This part backs the weld nut of a castor in a wheeled cabinet and leads the castor's load to an upright beside it.

Take the castor's stem axis as datum, with height zero on the floor of the 1.2 mm steel channel you sit in. The channel is 27.8 mm wide inside, with 1.5 mm radii at its foot, and runs past the stem on both sides. The upright's face stands 37.1 mm outboard. A drawer passes 17 mm above the channel floor; its side is 24 mm outboard of the stem, so beyond that you have 13.1 mm up to the upright.

The nut is an M8 DIN 929 with a 10.5 mm pilot, 6.5 mm high. On an uneven floor one castor may take 450 N, with its wheel trailing 10 mm to any side. We need 12,000 a year, painted with the frame.

The trailing wheel turns 450 N into 4.5 N·m at the nut. Beside the 10.5 mm pilot hole, 13.5 mm of a 24 mm wide plate remains. At 2.5 mm thick that gives about 320 MPa if the plate took this moment alone. S235 would yield on that basis; S355 does not. The channel underneath shares the vertical load.

The 24 mm width just fits the 24.8 mm flat between the channel's radii. The plate is 60 mm long and reaches 22.9 mm inboard of the stem, which spreads the load along the channel. Outboard it turns up in a leg 34 mm high that lies against the upright for welding. The leg leaves 10.6 mm to the drawer.

It is laser cut with one fold at a 4 mm inside radius, which suits S355, then tumbled to take off the burrs.

The model, in OpenSCAD:

```openscad
// Castor plate. Backs a castor's nut, and turns up to lead its load into the upright; z is the castor's stem.

$fn = 96;

HEAVY = 2.5;
HEAVY_R = 4;
BOX_W = 330;
SLIDE_DEEP = 12.7;
SLIDE_ROOM = SLIDE_DEEP + 0.4;  // bare side space: coated, it lies in the middle of the 12.7 to 13.2 that the slide takes up
UPRIGHT_X = BOX_W / 2 + SLIDE_ROOM;
PLATE_L = 60;  // castor plates
PLATE_W = 24;
PLATE_H = 34;
NUT_PILOT = 10.5;
CASTOR_X = 141;

web = UPRIGHT_X - CASTOR_X;
eps = 0.01;

// Points of an arc about c, from angle a to angle b.
function arc(c, r, a, b, n = $fn / 4) =
    [for (i = [0:n]) let (t = a + (b - a) * i / n) c + r * [cos(t), sin(t)]];

module profile() {
    bend = [web - HEAVY - HEAVY_R, HEAVY + HEAVY_R];
    polygon(concat(
        [[web - PLATE_L, 0]],
        arc(bend, HEAVY_R + HEAVY, -90, 0),
        [[web, PLATE_H], [web - HEAVY, PLATE_H]],
        arc(bend, HEAVY_R, 0, -90),
        [[web - PLATE_L, HEAVY]]
    ));
}

module plate() {
    difference() {
        rotate([90, 0, 0])
            linear_extrude(height = PLATE_W, center = true)
                profile();
        translate([0, 0, -eps])
            cylinder(d = NUT_PILOT, h = HEAVY + 2 * eps);
    }
}

plate();
```
